The squeegee of a cleaning robot trails from a block that swings about an upright 12 mm pin. Design what holds that pin under the chassis.

Datum: the pin's axis at the chassis underside; x rearward, y right, z up, mm. The chassis has M5 threads at x -5 and 17, y ±48, and a 21 mm hole round the axis. An 18.5 mm clip near each end keeps the pin from sliding out; the upper one has its room in that hole. The block is 108.5 tall, reaches 12 ahead of the axis and is 36 wide. A 5 mm washer lies above and below it, and it should have about 0.5 mm of end play. Its swing must stop at 14 degrees each way. Behind the axis everything must stay open for the links.

The worst load is a snagged squeegee: 457 N rearward at the floor, z -156. The scrubbing deck moves up and down ahead of x -31. Spray reaches everything here. One per robot, 3,000 a year.

The pin needs support at both ends, and the links need the rear open, so the shape is a C that opens backwards. One strip of 5 mm mild steel, laser cut, folded twice, drilled for the pin and powder coated, does it without a weld.

The snag sets the thickness. With 457 N at the floor, the lower arm takes 457 x 153.5 / 124 = 566 N. The upper arm, 124 mm higher, is 120 mm wide and loses 19 mm where the front screw holes and the pin's hole lie side by side: 566 x 124 / (101 x 25 / 6) = 167 MPa, against a yield of 235. Lower down the moment is smaller, so the web narrows to 48 mm.

The web is also the swing stop. At 14 degrees the block's front corner comes 12 cos 14 + 18 sin 14 = 16 mm ahead of the pin, and I put the web's inner face there. No separate stops are needed, and its front, at x = -21, stays 10 mm off the deck.

The pin passes through 12.1 mm holes in both arms, and its clips lie outside them. Cut in the flat, these holes would not take it: the folds shift them by more than the 0.1 mm to spare, and 0.08 mm of powder on the wall leaves 12.1 - 0.16 = 11.94 mm. So both are drilled and reamed in line after folding, plugged while the strip is coated, and greased when the pin goes in. The front screw holes, whose edges lie 3 mm from the fold, are drilled after folding too. Four M5 screws hold the upper arm to the chassis.

The model, in build123d:

```python
"""Squeegee hanger. Its web stops the swing block.
Origin on the floor under the drive axle: the pin's axis is at x = -42, the chassis underside at z = 156."""

import math
from build123d import *

Z = Vector(0, 0, 1)
SIDES = (-1, 1)  # left, right
CUT, KEEP = Mode.SUBTRACT, Mode.INTERSECT
CLEAR = {3: 3.4, 4: 4.5, 5: 5.5, 6: 6.6, 8: 9}  # clearance holes by thread
CHASSIS_Z = 156
SWING_X = -42
SWING_PIN = 12
HANGER_X = -63
HANGER_FOOT = 27
HANGER_T = 5
HANGER_SCREWS = [(x, s * 48) for x in (-47, -25) for s in SIDES]


def top(z=0):
    """Plan at height z: outlines are (x, y)."""
    return Plane.XY.offset(z)


def front(x=0):
    """Section at x: outlines are (y, z), depths run along +x."""
    return Plane.YZ.offset(x)


def side(y=0):
    """Section at y: outlines are (x, z), depths run along -y."""
    return Plane.XZ.offset(-y)


def both(half):
    """An outline from its half at +u."""
    return [*half, *((-u, *rest) for u, *rest in reversed(half))]


def arcs(outline, inset=0, most=None):
    """The lines and arcs round corners (u, v, radius), each as start, apex, end and weight."""
    points = [Vector(p[0], p[1]) for p in outline]
    hand = math.copysign(1, sum(a.cross(b).Z for a, b in zip(points, points[1:] + points[:1])))
    corners = []
    for k, p in enumerate(points):
        a, b = (p - points[k - 1]).normalized(), (points[(k + 1) % len(points)] - p).normalized()
        turn = math.atan2(a.cross(b).Z, a.dot(b))
        p = p + Z.cross(a + b) * (hand * inset / (1 + a.dot(b)))
        r = outline[k][2] if len(outline[k]) > 2 else 0
        reach = r and max(max(r - inset * math.copysign(1, turn * hand), 0.4) * math.tan(abs(turn) / 2), most or 0)
        corners.append((p - a * reach, p, p + b * reach, math.cos(turn / 2)))
    pieces = []
    for corner, following in zip(corners, corners[1:] + corners[:1]):
        pieces += [corner, (corner[2], (corner[2] + following[0]) / 2, following[0], 1)]
    return [c for c in pieces if (c[0] - c[2]).length > 1e-6]


def wire(ring):
    return Wire([Edge.make_line(a, c) if w > 1 - 1e-9 else Edge.make_three_point_arc(a, ((a + c) / 2 + b * w) / (1 + w), c) for a, b, c, w in ring])


def prism(plane, outline, depth, draft=0, inset=0):
    """An outline drawn out from its plane, narrowing by draft."""
    first = wire(arcs(outline, inset))
    if not draft:
        return plane * Solid.extrude(Face(first), Z * depth)
    last = Pos(0, 0, depth) * wire(arcs(outline, inset + abs(depth) * math.tan(math.radians(draft))))
    return plane * Solid.make_loft([first, last], ruled=True)


def peg(at, way, d, length, draft=0):
    """A round pin from at along way, narrowing by draft."""
    plane = Plane(at, z_dir=way)
    if draft:
        return Solid.make_cone(d / 2, d / 2 - length * math.tan(math.radians(draft)), length, plane)
    return Solid.make_cylinder(d / 2, length, plane)


def pad(plane, outline, depth, draft=0, inset=0, mode=Mode.ADD):
    add(prism(plane, outline, depth, draft, inset), mode=mode)


def bosses(plane, spots, d, depth, draft=0, mode=Mode.ADD):
    add([peg(plane.from_local_coords(tuple(s[:2])), plane.z_dir * math.copysign(1, depth), d, abs(depth), draft) for s in spots], mode=mode)


def holes(plane, spots, d, depth, draft=0):
    bosses(plane, spots, d, depth, draft, CUT)


def folded(path, t):
    """The section of a sheet whose one face runs along path, the metal on its left; inside bend radius t."""
    points = [Vector(*p) for p in path]
    near, far = [], []
    for k, p in enumerate(points):
        a = (p - points[k - 1] if k else points[1] - p).normalized()
        b = (points[k + 1] - p).normalized() if k + 1 < len(points) else a
        q, turn = p + Z.cross(a + b) * (t / (1 + a.dot(b))), round(a.cross(b).Z)
        near.append((p.X, p.Y, turn and (2 * t if turn > 0 else t)))
        far.append((q.X, q.Y, turn and (t if turn > 0 else 2 * t)))
    return near + far[::-1]


with BuildPart() as hanger:
    pad(side(60), folded([(-15, CHASSIS_Z), (HANGER_X, CHASSIS_Z), (HANGER_X, HANGER_FOOT), (SWING_X + 14, HANGER_FOOT)], HANGER_T), 120)
    pad(front(HANGER_X - 1), both([(24, 20, 0), (24, 44, 20), (60, 135, 20), (60, 170, 0)]), 60, mode=KEEP)
    holes(top(CHASSIS_Z), HANGER_SCREWS, CLEAR[5], -HANGER_T)
    holes(top(CHASSIS_Z), [(SWING_X, 0)], SWING_PIN + 0.1, HANGER_FOOT - CHASSIS_Z)

result = hanger.part
```
